- Joins a 15.6 inch touch terminal to the upright beam that holds it.
- Datum: centre of the terminal's mounting pattern.
- Terminal: VESA 100, so M4 threads on a 100 × 100 mm square, behind a flat sheet-metal back. Its screws are put in from the beam's side.
- Beam: 40 mm wide, running vertically through the datum, with M6 threads on its middle line at −40, 0 and +40 mm. Its face is 5 mm behind the terminal's back.
- Load: about 7 kg of terminal, and a 50 N push at the screen's edge, 206 mm from the middle.
- 60 a year; dry hall, damp cloth.

The 5 mm between beam and terminal sets the thickness, so the question is whether a flat plate is stiff enough. The push gives 50 × 206 = 10.3 N m, or 103 N on each row of terminal screws. On the side that is pulled off the beam, only the M6 screws on the middle line hold the plate, 50 mm from the row. Less their three 13.5 mm countersinks, 79 mm of width is left there, and the stress is 103 × 50 / 330 mm³ = 16 N/mm². The row lifts by less than 0.1 mm, so plain aluminium plate will do.

The plate is 120 mm square, which leaves 10 mm outside the screw centres, with 8 mm corner radii. It is laser cut and then countersunk.

The three M6 screws to the beam go in from the terminal's side. Their heads are countersunk flush, so the terminal's back lies flat on the plate. The four 4.5 mm corner holes are well outside the 40 mm beam, so a key reaches the terminal's screws from behind.

The model, in OpenSCAD:

```openscad
// VESA plate.

$fn = 96;

BEAM_X = [55, 96];
SCREEN_X = [-40, -14, 50];
VESA = 100;
VESA_HOLES = [for (y = [-VESA / 2, VESA / 2], z = [-VESA / 2, VESA / 2]) [y, z]];
BEAM_SCREWS = [-40, 0, 40];
CLEARANCE = [[3, 3.4], [4, 4.5], [5, 5.5], [6, 6.6], [8, 9], [16, 17]];

half = VESA / 2 + 10;
t = BEAM_X[0] - SCREEN_X[2];
corner = 8;
eps = 0.01;

module drill(d, depth) {
    translate([0, 0, -eps])
        cylinder(d = d, h = depth + 2 * eps);
}

// For ISO 10642 heads.
module countersink(m, depth) {
    head = 1.12 * m + 0.05;
    drill(lookup(m, CLEARANCE), depth);
    // 90 degree cone
    translate([0, 0, -eps])
        cylinder(r1 = head + eps, r2 = 0, h = head + eps);
}

module plate() {
    difference() {
        linear_extrude(t)
            offset(r = corner)
                square(2 * (half - corner), center = true);

        for (p = VESA_HOLES)
            translate(p)
                drill(lookup(4, CLEARANCE), t);

        for (z = BEAM_SCREWS)
            translate([0, z])
                countersink(6, t);
    }
}

// Drawn in (y, z), thickness along x
rotate([90, 0, 90])
    plate();
```
